A flexible 2 mm nylon cord, pushed by hand into a ring groove, locks the end of a pressure housing. The user can't see the groove's entrance and needs a guide. Datum: housing axis, x to port, y up.

- Housing: 140 mm outside. The groove's outer diameter is 137 mm, and its middle lies 6 mm from the housing's end, which the guide must not pass.
- Entrance: a slot 3 mm wide through the wall at the bottom, from x 1.5 to about -22. The cord, its tip cut square, runs along +x and joins the groove at x 0.
- The cord comes from a 12 mm hole in the outer cover, at the same height and about x -63.
- No drilling into the housing; it can be bonded.
- Sea water; hand force only.
- Ten a year.

The cord will buckle or wander wherever it is free, so the guide takes it soon after the hole and encloses it as far as the groove. A 7 mm tube with a 2.6 mm bore starts at x -44, widens to 5.4 mm at its mouth to catch the tip, and runs straight to the groove at a tangent.

A saddle 2.9 mm thick, from x -30 to 10, fits the housing's curve with 0.1 mm for the adhesive and shuts the slot. It is 10 mm wide, so it stops 1 mm short of the housing's end.

Inside the slot the cord would have no floor. A tongue, 2.6 mm wide and 14 mm long, fills the slot up to the groove's 68.5 mm radius. It places the guide along the housing while the adhesive sets; round the housing, the guide is pushed toward +x until the tongue meets the slot's end. One small step remains: the bore cuts 0.1 mm into the tongue, so the groove's edge at the slot's end stands 0.1 mm above the cord's floor, and a square tip can catch on it. The cord's tip must be bevelled by 0.5 mm all round before it is used. Sintered PA12 makes funnel, saddle and tongue in one piece.

The model, in FreeCAD:

```python
"""Cord guide. Its saddle shuts the housing's slot, and the tongue in the slot is the cord's floor; about the housing's axis, with z = 0 in the middle of the groove."""

import FreeCAD as App
import Part
from FreeCAD import Vector

STARBOARD = Vector(-1, 0, 0)
TUBE_D = 140
SEAL_BORE = 133
MOUTH_BORE = SEAL_BORE + 2
LOCK_CORD = 2
CORD_SLOT = 3
GUIDE_D, GUIDE_BORE, GUIDE_REACH, GUIDE_SADDLE = 7, 2.6, 44, (-30, 10, 10, 3)  # a funnel on the housing leads the cord from the cover's hole into the groove; its saddle's x from and to, width and wall

x0, x1, wide, wall = GUIDE_SADDLE
floor = -(MOUTH_BORE + LOCK_CORD) / 2
mouth = Vector(-GUIDE_REACH, floor + GUIDE_BORE / 2 - 0.1, 0)
inward = STARBOARD * -1
base = Vector(0, 0, -wide / 2)

guide = Part.makeCylinder(TUBE_D / 2 + wall, wide, base)
guide = guide.common(Part.makeBox(x1 - x0, TUBE_D, wide, Vector(x0, -TUBE_D, -wide / 2)))
guide = guide.fuse(Part.makeCylinder(GUIDE_D / 2, GUIDE_REACH, mouth, inward)).removeSplitter()
guide = guide.cut(Part.makeCylinder(TUBE_D / 2 + 0.1, wide, base))

tongue = CORD_SLOT - 0.4
guide = guide.fuse(Part.makeBox(14, 2, tongue, Vector(-14, floor - 2, -tongue / 2))).removeSplitter()

guide = guide.cut(Part.makeCylinder(GUIDE_BORE / 2, GUIDE_REACH, mouth, inward))
guide = guide.cut(Part.makeCone(GUIDE_D / 2 - 0.8, GUIDE_BORE / 2, 5, mouth, inward))

result = guide.removeSplitter()
Part.show(result)
```
